Two keyed shafts in a fork's drive each carry a wheel at their end. One disc should keep either wheel from creeping off.

- First shaft: 30 mm in diameter. Its torque limiter's hub ends in a flat face 48 mm across, with bolt heads beginning 26.5 mm from the axis.
- Second shaft: 25 mm in diameter. Its sprocket's hub ends in a flat face 58 mm across.
- On both, the hub's face stands 1 mm beyond the shaft's end, and the shaft has an M8 thread 18 mm deep in its centre.
- A chain drive pushes sideways only lightly, and the keys carry the torque.
- Fitters remove it whenever they change a chain wheel.
- Indoor air, some dust; 480 a year, counting both places.

The same disc has to suit both shafts, so the larger bore and the smaller face decide. At 42 mm across it overlaps the 30 mm bore by 6 mm all round, stays on the 48 mm face and clears the bolt heads by 5.5 mm.

The hubs stand 1 mm proud of the shafts, so the disc bears on the hub and not on the shaft's end, and can be flat on both sides. A 9 mm hole takes an M8 screw. The disc is 4 mm thick, and a 20 mm screw then still reaches 15 mm into the thread. The chain's side push is light; what loads the disc is the screw, which bends it into the 30 mm bore. The usual 25 N m for M8 would pull with about 16 kN and put some 480 MPa across the disc's middle; this steel yields at about 300 MPa, so the disc would dish. The screw is therefore tightened to 10 N m only, which gives about 6 kN and 190 MPa, and is held by medium thread-locker, renewed at each change of wheel. Both stresses are means over the disc's full width. At the edge of the screw's hole the stress is some 2.5 times as high, so at 10 N m that edge still yields a little, but the disc as a whole gives way only at a mean of about 450 MPa, 1.5 times the yield point.

I turn it from free-cutting bar, with 0.5 mm chamfers on all edges, and zinc-plate it against handling and damp. A standard M8 washer would fall inside the bore, and one part for both places saves the fitter a choice.

The model, in CadQuery:

```python
"""End washer."""

import cadquery as cq

LEAD_IN = 0.5
CLEAR = {4: 4.5, 5: 5.5, 6: 6.6, 8: 9, 10: 11}
WASHER_D, WASHER_T = 42, 4

outer = WASHER_D
inner = CLEAR[8]
length = WASHER_T
edge = LEAD_IN

result = (
    cq.Workplane("XY")
    .circle(outer / 2)
    .circle(inner / 2)
    .extrude(length)
    .faces("<Z or >Z")
    .edges()
    .chamfer(edge)
)
```
